The block asked for here lets a robot's drive wheel move up and down: the motor is screwed to its front, and it rides on two upright rods. Datum: the wheel axis (y up) and the motor's flat back (z outward).

- Rods: 12 mm, at x = ±44, z = −15. Sealed ball bushes 21 × 30 mm, rated 410 N, are bonded in.
- Motor: four M5 threads at x = ±22, y = 21.5 and 46.5; two 4 mm dowels at x = ±28, y = 34.
- Two motor leads leave at x = 0, y = 48 through a rubber seal for an 18 mm hole.
- Travel 10 mm each way. The chassis plate lies at y = −6.5, a bridge at y = 123.5; leave 40 mm below the bridge for springs.
- Load: 350 N upward at z = 44, with 50 N sideways and 44 N fore and aft at the floor, y = −82.5.
- 400 a year.

The load hangs 44 + 15 = 59 mm outside the rods, so the distance between the bushes decides the block's height. At 66 mm high, with one bush at each end of each bore, their centres lie 36 mm apart. The worst bush then takes (350 × 59 + 50 × 123)/(2 × 36) + 50/4 = 385 N; the fore-and-aft force brings it to about 409 N, just inside its 410 N.

The block runs from y = 7.5 to 73.5, which leaves 14 mm over the plate for the travel and a buffer, and 50 mm under the bridge.

It is sawn from 6061 bar and milled, 120 × 66 × 30 mm. The 21.02 mm bores run straight through, so the bushes of one rod line up, and leave 4.5 mm of wall front and back. A small chamfer at each mouth leads the bushes in.

Four 5.5 mm holes pass the motor's screws. Two 4.02 mm holes take the dowels that place it, and an 18 mm hole takes the lead seal.

CAD program (CadQuery, mm):

```python
"""Carriage. Rolls on two rods; z = 0 is the face that the motor is screwed to."""

import cadquery as cq

CLEAR = {3: 3.4, 4: 4.5, 5: 5.5, 6: 6.6, 8: 9, 10: 10.5}
LEAD_HOLE = (0, 48)
LEAD_SEAL = (18, 12)
CARRIAGE, CARRIAGE_UP = (120, 66, 30), 7.5
CARRIAGE_SCREWS = [(x, y) for x in (-22, 22) for y in (21.5, 46.5)]
DOWELS, DOWEL = [(-28, 34), (28, 34)], (4, 16)
ROD_X = 44
BUSH = (21, 30)

seat = BUSH[0] / 2 + 0.01
block = (
    cq.Workplane("XY", origin=(0, CARRIAGE_UP, -CARRIAGE[2]))
    .box(*CARRIAGE, centered=(True, False, False))
    .faces(">Z")
    .workplane(origin=(0, 0, 0))
    .tag("motor_face")
    .pushPoints(CARRIAGE_SCREWS)
    .hole(CLEAR[5])
    .workplaneFromTagged("motor_face")
    .pushPoints(DOWELS)
    .hole(DOWEL[0] + 0.02)
    .workplaneFromTagged("motor_face")
    .pushPoints([LEAD_HOLE])
    .hole(LEAD_SEAL[0])
)
for end in ("<Y", ">Y"):
    block = (
        block.faces(end)
        .workplane(origin=(0, 0, -CARRIAGE[2] / 2))
        .pushPoints([(k * ROD_X, 0) for k in (-1, 1)])
        .cskHole(2 * seat, BUSH[0] + 0.6, 90, depth=CARRIAGE[1])
    )

result = block
```
